- Upright pipe that takes in a pool cleaner's water and shares it out. One per cleaner, 100,000 a year.
- Datum: pipe axis at the frame's deck; X forward, Y left.
- Frame: 18.6 bore, 2.8 deep, leading to a 14 downpipe; ST3.5 screws at (11, 18.5) and (−11, −18.5); O-ring 20 × 2 on the deck.
- Hose connector: 14 socket, 11 deep, seated at height 225.
- Vacuum tube's bracket, right of Y 0: screws at X 18, heights 92 (from the right) and 133 (from the left).
- Float: 13 push-on socket, 47 deep, rearward at height 170, adjustable.
- Sweep hose, 8.6 bore: rearward at height 122.5, throttled by an M6 screw from the right at X −15.5.
- Turbine hose, 8 bore: rightward at height 25.
- 2.6 bar; 60 N upward, rearward or sideways at height 239; chlorine, sun.

Six connections on one pipe call for a moulding, in ASA for the sun. A core from each end forms the bore. It tapers from 15.4 mm at the foot to a waist above the stem's height, so both cores draw.

The 60 N pull bends the 14 mm neck most: 60 × 44 / 198 mm³ = 13 MPa at its filleted root. Lower down, a gusseted tab passes the load to the tube's bracket.

The foot has an 18.4 mm spigot that centres it. A groove 1.5 mm deep squeezes the 2 mm O-ring by about a quarter.

The float's stem is hollow, to avoid a thick lump, and eight ribs at 3.3 mm pitch give it grip and settings. The turbine barb is 9.7 mm across, which stretches its hose by a fifth. The throttle boss is tapped M6 over 11.4 mm, with a tap that has no oversize for plastics: the ASA springs back onto the screw, and friction holds its setting.

The part in build123d (millimetres):

```python
"""Feed mast."""

from functools import cache
from math import hypot, radians, tan
from build123d import *

ADD = Mode.ADD
CUT = Mode.SUBTRACT
DRAFT, BORE_DRAFT = 1.0, 0.6
FILLET, RIB_FILLET = 1.2, 0.6  # inside corners of the mouldings: half a wall, and a quarter at ribs, bosses and seats
PILOT, CLEAR, BOSS = 2.8, 3.9, 7.4  # for ST3.5 screws for plastics
EAR = 3.0  # what a body screw clamps
DECK = 95  # the deck's height over the pool's floor; the heights of 120 and more below are also from the floor, and the part is drawn from the deck
MAST_EARS = [(11, 18.5), (-11, -18.5)]
MAST_SPIGOT, MAST_SPIGOT_L = 18.4, 2.5  # centres the foot over its seal
TUBE_RIM = 235
TAB_X, TAB_END, TAB_LOW, TAB_HIGH, TAB_Z = 18, 26.5, 187, 228, (179, TUBE_RIM)  # from the mast's axis, and heights of the two screws
BRACKET_FACE = 10
MAST_D = 20.5
MAST_SHOULDER = 290
MAST_NECK = 14
MAST_END = 320
STEM_Z, STEM_D, STEM_L, RIB_START, RIB_PITCH = 265, 13, 70, 42, 3.3
TAIL_Z, TAIL_BORE, TAIL_SEAT, TAIL_BARB = 217.5, 4.6, 27, 18
THROTTLE_X = -15.5
THROTTLE_BOSS = 12.5
THROTTLE_THREAD = 1.1
M6, TAP_DRILL, TAP_LEAD = 6, 5, 1.6  # the boss is tapped, where the screw could form its own thread
BRANCH_Z = 120
BRANCH_SEAT = 14
BARB_L = 12
FEED_SHANK, FEED_BARB = 8.5, 9.7  # the hose is stretched by a fifth over the barb, and tied behind it
HOSE_BORE = 8.6


def lean(height, angle=DRAFT):
    """What a drafted face moves over a height."""
    return abs(height) * tan(radians(angle))


def sketch(points, plane=Plane.XY):
    """A closed outline on a plane; a third number rounds that corner."""
    corners = [plane.from_local_coords((p[0], p[1])) for p in points]
    face = Face(Wire.make_polygon(corners))
    for p, corner in zip(points, corners):
        if len(p) > 2 and p[2] > 0:
            face = face.fillet_2d(p[2], [min(face.vertices(), key=lambda v: (Vector(v) - corner).length)])
    return face


def box(x0, x1, y0, y1):
    """The corners of a rectangle, anticlockwise."""
    (x0, x1), (y0, y1) = sorted((x0, x1)), sorted((y0, y1))
    return [(x0, y0), (x1, y0), (x1, y1), (x0, y1)]


def pegs(places, d, z0, z1, angle=BORE_DRAFT, mode=ADD, plane=Plane.XY):
    """Bosses or cored holes of diameter d at z0 that narrow toward z1 (widen, with a negative angle)."""
    radii = [d / 2, d / 2 - lean(z1 - z0, angle)][::1 if z1 > z0 else -1]
    with Locations(*[plane.location * Pos(x, y, (z0 + z1) / 2) for x, y in places]):
        if angle:
            Cone(*radii, abs(z1 - z0), mode=mode)
        else:
            Cylinder(d / 2, abs(z1 - z0), mode=mode)


def holes(places, d, z0, z1, plane=Plane.XY):
    """Straight holes."""
    pegs(places, d, z0, z1, 0, CUT, plane)


def notches(part, select=Select.LAST):
    """The sharp inside corners that a part's last feature made, or all that it has."""
    meeting = {edge: [] for edge in part.edges(select)}
    for face in part.faces():
        for edge in face.edges():
            if edge in meeting:
                meeting[edge].append((face.normal_at(edge @ 0.5), edge % 0.5))
    pairs = {edge: faces for edge, faces in meeting.items() if len(faces) == 2}
    return ShapeList(edge for edge, ((a, along), (b, _)) in pairs.items() if a.cross(b).dot(along) < -0.1)


def turned(points):
    """The half section (radius, height) of a piece that is round about Z."""
    return sketch(points, Plane.XZ)


def turned_x(points, z=0, x=0):
    """The half section (radius, distance rearward from x) of a part that is round about a line along X."""
    return sketch([(x - p[1], z + p[0], *p[2:]) for p in points], Plane.XZ)


def turned_y(points, x=0, z=0, y=0):
    """The half section (radius, distance to the right from y) of a part that is round about a line along Y."""
    return sketch([(x + p[0], y - p[1], *p[2:]) for p in points], Plane.XY.offset(z))


def along_x(z=0):
    return Axis((0, 0, z), (1, 0, 0))


def along_y(x=0, z=0):
    return Axis((x, 0, z), (0, 1, 0))


ORIGIN = [(0, 0)]
RIGHT = Plane.XZ  # its heights are distances to the right
REAR = Plane((0, 0, 0), x_dir=(0, -1, 0), z_dir=(-1, 0, 0))  # its heights are distances rearward


def wedge(z, reach):
    """All that lies above a foot's top face, which falls away from the parting for draft."""
    return sketch([(-reach, z - lean(reach, BORE_DRAFT)), (0, z), (reach, z - lean(reach, BORE_DRAFT)), (reach, z + 5), (-reach, z + 5)], Plane.YZ)


MAST_FOOT = 4.2


def barb(start, length, r, crest):
    """A hose spigot's outline from its root to its tip."""
    return [(r, start), (r, start + length - 6), (crest, start + length - 6), (r - 0.4, start + length)]


MAST_GROOVE = (10.2, 12.9, 1.5)  # an O-ring 20 x 2 is stretched by 2 % on its inner wall, and stays there
MAST_BORE, MAST_WAIST = 15.4, 272  # the bore at the foot, and where the two cores meet


@cache
def make_feed_mast():
    r, shoulder, end = MAST_D / 2, MAST_SHOULDER - DECK, MAST_END - DECK
    stem, tail, branch, waist = STEM_Z - DECK, TAIL_Z - DECK, BRANCH_Z - DECK, MAST_WAIST - DECK
    roots = lambda: [edge for edge in notches(part) if hypot((edge @ 0.5).X, (edge @ 0.5).Y) < r]  # where a branch meets the pipe
    with BuildPart() as part:
        # Foot
        with BuildSketch():
            Circle(16.8)
            for x, y in MAST_EARS:
                add(sketch([(x + 4.8, y + 5, 4.5), (x - 4.5, y + 5, 3), (-8, 9), (16.5, 0)] if x > 0 else [(x - 4.8, y - 5, 4.5), (x + 4.5, y - 5, 3), (8, -9), (-16.5, 0)]))
        extrude(amount=MAST_FOOT + 1)
        extrude(wedge(MAST_FOOT, 60), 60, both=True, mode=CUT)
        # Pipe and neck
        pipe = [(0, 0), (r + 4, 0), (r + 4, MAST_FOOT - 0.6), (r, MAST_FOOT + 0.8, 2 * FILLET), (r - 0.6, shoulder - 0.5, 0.6), (MAST_NECK / 2, shoulder, FILLET), (MAST_NECK / 2, end - 0.6), (MAST_NECK / 2 - 0.6, end), (0, end)]
        revolve(sketch(pipe, Plane.YZ), Axis.Z)
        revolve(turned([(0, 0), (0, -MAST_SPIGOT_L), (MAST_SPIGOT / 2 - 0.4, -MAST_SPIGOT_L), (MAST_SPIGOT / 2, 0.6 - MAST_SPIGOT_L), (MAST_SPIGOT / 2, 0)]), Axis.Z)
        # Tab, with the lower screw's boss and three gussets
        extrude(sketch([(5, TAB_Z[0] - DECK), (TAB_END, TAB_Z[0] - DECK, 2), (TAB_END, TAB_Z[1] - DECK, 2), (5, TAB_Z[1] - DECK)], RIGHT), EAR, dir=(0, 1, 0))
        fillet(notches(part).sort_by(SortBy.LENGTH)[-2:], FILLET)
        pegs([(TAB_X, TAB_LOW - DECK)], BOSS, 0, BRACKET_FACE - EAR, plane=RIGHT)
        fillet(notches(part), RIB_FILLET)
        for z in (TAB_LOW + 5, TAB_HIGH - 6, TAB_HIGH + 5.3):
            loft([sketch(box(2, x, z - DECK - t / 2, z - DECK + t / 2), RIGHT.offset(-y)) for y, x, t in ((EAR, TAB_END - 2, 2), (r - 1.2, 4, 1.6))], ruled=True)
        # Float stem with its grip ribs
        core, ribs = STEM_D / 2, []
        for k in range(8):
            at = RIB_START + RIB_PITCH * k
            ribs += [(core - 0.5, at), (core + 0.2, at + 0.8), (core + 0.2, at + 1.8), (core - 0.5, at + 2.6)]
        revolve(turned_x([(0, 0), (core - 0.2, 0), (core - 0.2, RIB_START - 1), *ribs, (core - 0.8, STEM_L), (0, STEM_L)], stem), along_x(stem))
        fillet(roots(), FILLET)
        # Tail outlet, throttle boss and turbine branch
        revolve(turned_x([(0, 0), (6.7, 0), (6.7, TAIL_SEAT - 0.4), *barb(TAIL_SEAT, TAIL_BARB, HOSE_BORE / 2 + 0.1, HOSE_BORE / 2 + 0.6), (0, TAIL_SEAT + TAIL_BARB)], tail), along_x(tail))
        fillet(roots(), FILLET)
        pegs([(THROTTLE_X, tail)], 11.4, 0, THROTTLE_BOSS, plane=RIGHT)
        fillet(notches(part), RIB_FILLET)
        spigot = barb(BRANCH_SEAT, BARB_L, FEED_SHANK / 2, FEED_BARB / 2)
        revolve(turned_y([(0, 0), (6.2, 0), (6, BRANCH_SEAT), *spigot, (0, BRANCH_SEAT + BARB_L)], 0, branch), along_y(0, branch))
        fillet(roots(), FILLET)
        # Bores
        pegs(ORIGIN, MAST_BORE, -MAST_SPIGOT_L, waist, 0.52, CUT)
        pegs(ORIGIN, 10.6, end, waist, 0.52, CUT)
        pegs([(0, tail)], TAIL_BORE + 0.5, TAIL_SEAT + TAIL_BARB, 2, 0.52, CUT, REAR)
        pegs([(0, stem)], 7.6, STEM_L, 11.5, 0.52, CUT, REAR)
        pegs([(0, branch)], 5.6, BRANCH_SEAT + BARB_L, 2, 0.52, CUT, RIGHT)
        holes([(THROTTLE_X, tail)], TAP_DRILL, THROTTLE_THREAD - TAP_LEAD, THROTTLE_BOSS, RIGHT)
        holes([(THROTTLE_X, tail)], M6, THROTTLE_THREAD, THROTTLE_BOSS, RIGHT)
        revolve(turned([(MAST_GROOVE[0], 0), (MAST_GROOVE[1], 0), (MAST_GROOVE[1], MAST_GROOVE[2]), (MAST_GROOVE[0], MAST_GROOVE[2])]), Axis.Z, mode=CUT)
        holes(MAST_EARS, CLEAR, 0, MAST_FOOT + 1)
        holes([(TAB_X, TAB_LOW - DECK)], PILOT, -EAR, BRACKET_FACE, RIGHT)
        holes([(TAB_X, TAB_HIGH - DECK)], CLEAR, -EAR, 0, RIGHT)
    return part.part


result = make_feed_mast()
```
